We need a foot for a bench machine that stands loose on a packing table and gets tugged forward by a hand lever all day. It must not slide or mark the table.

Four feet carry the machine. Each one goes into a plain 14 mm hole in a horizontal steel flange 2.5 mm thick, whose underside sits 4 mm above the table. The hole's centre is 20 mm from an upright steel wall. Above the flange there is at least 30 mm of free height, and the assembler can reach both sides.

Worst load is about 150 N straight down on one foot. Expect splashes of water and paper dust. The foot must stay put when the machine is lifted. We use 8,000 a year.

The foot has to grip the table and hold itself in a plain hole, so I make it in one piece of natural rubber, compression moulded. No screw is needed.

The pad is 30 mm across and 4 mm high, which sets the flange at its height. With its lower edge rounded it still bears on a 27 mm circle, so 150 N gives about 0.26 MPa.

A 14 mm neck, 2.5 mm long, fills the hole. Above it a barb 18 mm across overlaps the flange by 2 mm all round and keeps the foot in when the machine is lifted. The barb tapers to a thin stem, 4.6 mm across. The assembler pushes the stem up through the hole and pulls until the barb pops through. The whole foot is 24 mm high, inside the free height. The mould parts through the foot's axis, so the barb is no undercut.

The model, in CadQuery:

```python
"""Foot. A pad, a neck and a barb, which is pulled through the flange by its stem."""

import cadquery as cq

SIDE = 2.5
FOOT_D = 30
FOOT_NECK = 14
FOOT_H = 24
PAD = 4


def ring(z):
    """A filter for the circular edges at one height."""
    return lambda e: e.geomType() == "CIRCLE" and abs(e.Center().z - z) < 1e-3


neck, top = FOOT_NECK / 2, PAD + SIDE

pad = (
    cq.Workplane("XY")
    .circle(FOOT_D / 2)
    .extrude(PAD)
    .faces("<Z").edges().fillet(1.5)
    .faces(">Z").edges().fillet(0.5)
)
stalk = cq.Workplane("XY", origin=(0, 0, PAD)).circle(neck).extrude(SIDE)

barb = (
    cq.Workplane("XZ")
    .polyline([(0, top), (neck + 2, top), (neck + 2, top + 1.5), (2.5, top + 8), (2.3, FOOT_H), (0, FOOT_H)])
    .close()
    .revolve(360, (0, 0, 0), (0, 1, 0))
)
barb = barb.edges().filter(ring(top + 1.5)).fillet(1)
barb = barb.edges().filter(ring(top + 8)).fillet(2)
barb = barb.faces("<Z").edges().fillet(0.5)
barb = barb.faces(">Z").edges().fillet(1)

result = pad.union(stalk).union(barb)
```
